- Carries the magnets of a servo rotor on its shaft and closes their magnetic circuit.
- Shaft: a ground steel seat 26.05 mm across, without a keyway.
- Magnets: two rows of six arcs, each 25 mm long, with an inner radius of 22.00 mm, glued on. A 1 mm spacer lies between the rows. End plates on the same shaft seat close both ends flush.
- Flux: 0.8 T over a pole about 20 mm wide, half of it returning each way round.
- Torque: 9.6 N m peak, in both directions. Speed: up to 5,250 rpm.
- The air gap outside the magnets is small, so the part must run true with its bore.
- 1,500 a year.

With no keyway in the shaft, a shrink fit must carry the torque. A 26.00 mm bore on the 26.05 mm seat presses with about 130 MPa. At a friction of 0.12 that holds some 850 N m, far above 9.6 N m, so key and glue are not needed there.

The same fit stresses the bore to about 360 MPa. Quenched and tempered 42CrMo4 takes this at about half its yield.

The outside is turned to 43.9 mm. The shrink fit swells it by about 0.03 mm across, which leaves a bond line of about 0.035 mm under the magnets. The wall is then 8.95 mm and carries 0.8 x 20 / 2 / 8.95 = 0.9 T, so solid steel closes the circuit without saturating. The length is 51 mm: two rows and the spacer.

It is a plain ring turned from bar, with bore and rim in one chucking so that they run true. A 0.5 mm chamfer leads it onto the shaft.

The model, in build123d:

```python
"""Rotor core. The magnets' back iron, shrunk on the shaft; the fit stresses it to 360 MPa, about half its yield."""

from build123d import *

LEAD = 0.5
BREAK = 0.3
SHEET_T = 0.5
SHEETS = 102
STACK_L = SHEETS * SHEET_T
MAGNET_BORE = 44
BOND_LINE = 0.05  # before the shrink fit swells the core; about 0.035 after it
CORE_BORE = 26
CORE_D = MAGNET_BORE - 2 * BOND_LINE


def section(points):
    """A half section (radius, z), to be turned about z. A third number rounds that corner."""
    with BuildSketch(Plane.XZ) as half:
        Polygon(*[p[:2] for p in points], align=None)
        for r, z, radius in [p for p in points if len(p) == 3]:
            fillet(half.vertices().sort_by_distance((r, z, 0))[0], radius)
    return half.sketch


def ring_section(bore, outside, start, end, inner=0.0, outer=0.0):
    """The half section of a ring, with chamfers at its bore and at its rim."""
    a, b = bore / 2, outside / 2
    points = [(a, start + inner), (a + inner, start), (b - outer, start), (b, start + outer), (b, end - outer), (b - outer, end), (a + inner, end), (a, end - inner)]
    return section(list(dict.fromkeys(points)))


bore = CORE_BORE
outside = CORE_D
length = STACK_L
inner = LEAD
outer = BREAK

with BuildPart() as part:
    revolve(ring_section(bore, outside, 0, length, inner, outer), Axis.Z)

result = part.part
```
